Two of the four rotors on a 56 g quadcopter turn anticlockwise seen from above, and this is their propeller, 400,000 a year. It must lift 14 g at about 12,600 rpm and 23 g at 16,200, with up to 4 mN m of torque, and survive light knocks. On the rotor's axis, with heights from the floor, the steel shaft is 1.5 mm across and ends at 31 with a 0.2 chamfer, the arm below rises to 24.5, and a guard's rails stay under 23.4 out to a radius of 33, and the body's flank, which the blades' outer ends sweep over from a radius of 28 outward, stays under 27 there; the next rotor's axis is 82 away, the whole aircraft may be 40 high, and owners must be able to fit a spare by hand.

Polypropylene bends in a knock where a stiffer plastic would snap, and it moulds well in thin blades.

The two blades span 66, which leaves 16 to an equal neighbour. They are widest, 12 across, near a radius of 8.5, where they are pitched at about 24°, and flatten to about 6° near the tip, because the tip moves faster through the air. At full speed a blade pulls with some 9 N on about 5 mm² at the hub, or 2 MPa.

The lowest edge is at about 26.4, 1.9 above the arm. Over the body's flank the blades are no lower than 29.6, which leaves 2.6. The hub is 4.4 across and runs from 25 to 34.

Only the top 1.6 of the shaft is gripped, in a 1.44 bore; below that, a looser 1.53 bore guides it. This keeps the push to an estimated 35 N, to be tested by hand. A shoulder sets the height, and a 1.0 hole above it lets air out.

The clockwise rotors' propeller is the mirror image of this one and fits the same shaft. A swapped one pushes down, and the aircraft tips over at take-off. So this one has a raised A on top of each blade near the hub, 3 high and 0.2 proud; on one blade alone it would put the propeller out of balance. The other propeller's designer is asked for a B of the same size in the same places. An owner matches a spare to the letter on the old one, or on the one diagonally across the aircraft.

The part in CadQuery (millimetres):

```python
"""Propeller A. Turns anticlockwise."""

import math
import cadquery as cq

LEAD_IN = 0.3
RIB_DRAFT = 0.7  # of the recess in the hub's top
GRIP = 0.03  # the guiding bore is this much over the shaft
SHAFT_D = 1.5
SHAFT_TOP = 31
HUB_D, HUB_FOOT, HUB_TOP, HUB_BAND = 4.4, 25, 34, (29.6, 32.5)
HUB_RECESS_D, HUB_RECESS_Z = 2.2, 31.8
HUB_GRIP, HUB_GRIP_L, HUB_VENT_D = 0.06, 1.6, 1.0  # the bore grips the shaft's end, for 35 N, and only guides it below
BLADE_EDGE, BLADE_CAMBER = 0.7, 0.04
LETTER_AT, LETTER_RISE = (5.5, -1.3), 0.2  # middle of the A's foot on a blade; the mirror image is to have a B
BLADE_ROWS = [
    (1.0, 1.3, -1.8, 32.4, 29.8, 1.3),
    (3.0, 2.1, -4.4, 32.7, 28.1, 1.2),
    (5.5, 3.7, -6.7, 32.5, 26.9, 1.1),
    (8.5, 4.8, -7.2, 32.1, 26.8, 1.0),
    (14, 4.2, -6.6, 31.7, 27.7, 0.95),
    (22, 3.0, -5.5, 31.3, 29.0, 0.9),
    (29, 1.9, -4.5, 31.0, 30.1, 0.85),
    (31.8, 1.3, -3.4, 30.9, 30.4, 0.8),
    (33.0, 0.3, -1.4, 30.8, 30.7, 0.75),
]


def slope(degrees):
    return math.tan(math.radians(degrees))


def row_at(rows, x):
    """The row at x, on curves that pass through the given rows and never overshoot them."""
    steps = [b[0] - a[0] for a, b in zip(rows, rows[1:])]
    rates = [[(v - u) / h for u, v in zip(a, b)] for a, b, h in zip(rows, rows[1:], steps)]
    slopes = [rates[0], *([2 * p * q / (p + q) if p * q > 0 else 0 for p, q in zip(a, b)] for a, b in zip(rates, rates[1:])), rates[-1]]
    k = min(max(sum(r[0] <= x for r in rows) - 1, 0), len(steps) - 1)
    h = steps[k]
    t = (x - rows[k][0]) / h
    return [(1 + 2 * t) * (1 - t) ** 2 * a + t * (1 - t) ** 2 * h * p + t * t * (3 - 2 * t) * b + t * t * (t - 1) * h * q
            for a, b, p, q in zip(rows[k], rows[k + 1], slopes[k], slopes[k + 1])]


def stations(first, last, count):
    return [first + (last - first) * k / (count - 1) for k in range(count)]


def peg(d, start, end, draft=RIB_DRAFT):
    """A round boss or core pin that is d across at its free end, and has draft from there back to start."""
    root = d / 2 + slope(draft) * abs(end - start)
    radii = (root, d / 2) if end > start else (d / 2, root)
    return cq.Solid.makeCone(*radii, abs(end - start), cq.Vector(0, 0, min(start, end)))


def blade_rows():
    """The blade's rows, closer together at root and tip."""
    root, tip = BLADE_ROWS[0][0], BLADE_ROWS[-1][0]
    return [row_at(BLADE_ROWS, root + (tip - root) * (1 - math.cos(t)) / 2) for t in stations(0.0, math.pi, 19)]


def camber_line(row, hand, edge=0.0, middle=0.0):
    """Leading edge, middle and trailing edge of a blade's mean line, lifted by edge and middle."""
    x, lead, trail, high, low, _ = row
    points = [(x, hand * lead, high + edge), (x, hand * (lead + trail) / 2, (high + low) / 2 + BLADE_CAMBER * (lead - trail) + middle), (x, hand * trail, low + edge)]
    return [cq.Vector(*p) for p in points]


hand = 1

sections = []
for row in blade_rows():
    top, under = (camber_line(row, hand, side * BLADE_EDGE / 2, side * row[5] / 2) for side in (1, -1))
    sections.append(cq.Wire.assembleEdges([
        cq.Edge.makeThreePointArc(*top),
        cq.Edge.makeLine(top[2], under[2]),
        cq.Edge.makeThreePointArc(*under[::-1]),
        cq.Edge.makeLine(under[0], top[0]),
    ]))
blade, radius = cq.Workplane(obj=cq.Solid.makeLoft(sections)), HUB_D / 2
grip, guide, step = (SHAFT_D - HUB_GRIP) / 2, (SHAFT_D + GRIP) / 2, SHAFT_TOP - 0.2 - HUB_GRIP_L

# an A, 3 high, whose top follows the blade's
letter = (
    cq.Workplane("XY", origin=(*LETTER_AT, HUB_FOOT))
    .polyline([(0, -1.5), (3, -0.3), (3, 0.3), (0, 1.5), (0, 0.95), (0.7, 0.67), (0.7, -0.67), (0, -0.95)]).close()
    .polyline([(1.2, -0.47), (2.37, 0), (1.2, 0.47)]).close()
    .extrude(HUB_TOP - HUB_FOOT)
    .intersect(blade.translate((0, 0, LETTER_RISE)))
)

bore = (
    cq.Workplane("XZ")
    .polyline([(0, HUB_FOOT), (guide + LEAD_IN, HUB_FOOT), (guide, HUB_FOOT + LEAD_IN), (guide, step - LEAD_IN), (grip, step), (grip, SHAFT_TOP), (HUB_VENT_D / 2, SHAFT_TOP), (HUB_VENT_D / 2, HUB_TOP), (0, HUB_TOP)])
    .close()
    .revolve(360, (0, 0, 0), (0, 1, 0))
)

prop = (
    cq.Workplane("XZ")
    .polyline([(0, HUB_FOOT), (radius - 0.15, HUB_FOOT), (radius, HUB_BAND[0]), (radius, HUB_BAND[1]), (radius - 0.05, HUB_TOP - 0.2), (radius - 0.25, HUB_TOP), (0, HUB_TOP)])
    .close()
    .revolve(360, (0, 0, 0), (0, 1, 0))
    .union(blade)
    .union(blade.rotate((0, 0, 0), (0, 0, 1), 180))
    .union(letter)  # on both blades, for balance
    .union(letter.rotate((0, 0, 0), (0, 0, 1), 180))
    .cut(bore)
    .cut(cq.Workplane(obj=peg(HUB_RECESS_D - 0.1, HUB_TOP + 1, HUB_RECESS_Z)))
)

result = prop
```
